- One of two contacts on the outside of a cleaning robot, through which its dock charges it.
- A sprung pin with a 3.4 mm flat nose presses on it from straight ahead, at 24 V and 0.8 A. The robot may stand 2 mm to either side.
- The contacts' centres are 16 mm left and right of the robot's middle. A sensor's recess takes 5.7 mm each side of that middle.
- The plastic wall behind thickens from 1.8 mm, 7 mm out from the robot's middle, to 3.4 mm, 25 mm out, and will be shaped to suit. A lead must be soldered on from inside.
- Wiped at every docking; damp air and floor cleaner.
- 60,000 a year, two a robot.

The pin needs a flat target outside, and the lead needs metal inside. A strip bent into a shallow U gives both without a joint: the face lies outside and two 5 mm legs pass through the wall. Where the wall is thinnest, 3.2 mm of leg stands out behind for solder.

The face is 18 × 8 mm. With its centre at 16, its inner edge is 7 mm from the robot's middle, so 1.3 mm of wall remains beside the sensor. Sideways the pin has far more room than the 2 mm it may wander. There is a 2 mm hole in the middle of the face; the wider nose bears round it.

Phosphor bronze 0.4 mm thick conducts well and bends at an inside radius of 0.8 mm, twice its thickness. A progressive die blanks and bends it, and nickel plating resists wear and damp.

CAD program (CadQuery, mm):

```python
"""Charging strip. Its origin is the middle of the face's back, 16 mm to the side of the robot's middle; z points out of the robot, and the legs run inward."""

import cadquery as cq

CONTACT_W = 18
CONTACT_H = 8
CONTACT_T = 0.4
CONTACT_LEG = 5

half, t = CONTACT_W / 2, CONTACT_T
strip = (
    cq.Workplane("XZ")
    .polyline([
        (-half, -CONTACT_LEG), (t - half, -CONTACT_LEG), (t - half, 0), (half - t, 0),
        (half - t, -CONTACT_LEG), (half, -CONTACT_LEG), (half, t), (-half, t),
    ])
    .close()
    .extrude(CONTACT_H / 2, both=True)
)
strip = strip.edges("|Y").edges(">>Z[-2]").fillet(2 * t)
strip = strip.edges("|Y").edges(">>Z").fillet(3 * t)
strip = strip.cut(cq.Workplane("XY", origin=(0, 0, -1)).circle(2 / 2).extrude(2))

result = strip
```
